- The body of a 500 W servo motor: it holds the stator, cools and earths it, and joins the two end pieces.
- Datum: the joint with the front flange; distances run rearward.
- Stator: 56 mm diameter, from 7.5 to 43.5 mm. Winding heads, 53 mm across, reach from 2.5 to 49.5 mm.
- Front flange: 53.9 mm spigot, 2 mm long. Rear shield: 55.88 mm spigot, 2 mm long. Each is held by four M3 screws on a 62 mm circle.
- The motor passes a 71.5 mm hole and must shift 1.5 mm each way in it.
- Rated torque 1.6 N m. The stator must stay tight at 100 °C.
- Two per robot, 6,000 a year.

Stator fit, heat and concentric ends all point to one turned aluminium tube. I use 6061-T6, which conducts well, and tap both ends.

The bore is 55.92 mm, 0.08 mm under the stator, which is shrunk in. From 20 to 100 °C aluminium outgrows steel by about 11 × 10⁻⁶ × 80 × 56 = 0.05 mm, so 0.03 mm of grip remains. The hoop stress is at most 0.08 / 56 × 69,000 = 99 MPa, well inside this alloy's strength.

The stator stops against a shoulder, where the bore narrows to 54 mm; the same 54 mm bore centres the front flange. The outside is 68 mm, which leaves 0.25 mm each side at the ends of the motor's shift. That makes a 6 mm wall, just enough for M3 threads on the 62 mm circle. A length of 54 mm keeps the rear spigot 2.5 mm off the winding.

The model, in CadQuery:

```python
"""Arm motor housing."""

import math
import cadquery as cq

LEAD_IN = 0.4
SPIGOT = 2
DRILL_POINT = 140
THREAD = {3: 0.5}

# The arm motor. Its flange's front is z = 0, and its body lies below.
d = 68
pcd = 62
flange = 10
housing = 54
stator_d = 56
winding = 5

# Shrunk onto the stator, which it earths and cools; it is still tight at 100 degrees C.
bore = stator_d - round(0.0014 * stator_d, 2)
shield_z = -flange - housing
stack_z = -flange - SPIGOT - winding - 0.5
# The bore of the shoulder that the stator stops on.
ledge = stator_d - 2

tap_d, tap_depth = 3, 7


def drill_point(d):
    return d / 2 / math.tan(math.radians(DRILL_POINT / 2))


def tapped_hole(d, depth):
    """What a tapped hole takes off, down from the origin."""
    core = d - THREAD[d]
    # How deep the drill's full diameter goes.
    pilot_depth = depth + 3 * THREAD[d]
    return (
        cq.Workplane("XZ")
        .polyline([
            (0, 0), (d / 2, 0), (d / 2, -depth), (core / 2, -depth),
            (core / 2, -pilot_depth), (0, -pilot_depth - drill_point(core)),
        ])
        .close()
        .revolve(360, (0, 0), (0, 1))
        .val()
    )


body = (
    cq.Workplane("XY", origin=(0, 0, shield_z))
    .circle(d / 2)
    .circle(ledge / 2)
    .extrude(housing)
)
stator_bore = (
    cq.Workplane("XY", origin=(0, 0, shield_z))
    .circle(bore / 2)
    .extrude(stack_z - shield_z)
)
body = body.cut(stator_bore).faces("<Z or >Z").edges().chamfer(LEAD_IN)

tap = tapped_hole(tap_d, tap_depth)
for z, out in ((-flange, 1), (shield_z, -1)):
    taps = (
        cq.Workplane(cq.Plane((0, 0, z), (1, 0, 0), (0, 0, out)))
        .polarArray(pcd / 2, 45, 360, 4)
        .eachpoint(lambda loc: tap.moved(loc), useLocalCoordinates=True)
    )
    body = body.cut(taps)

result = body
```
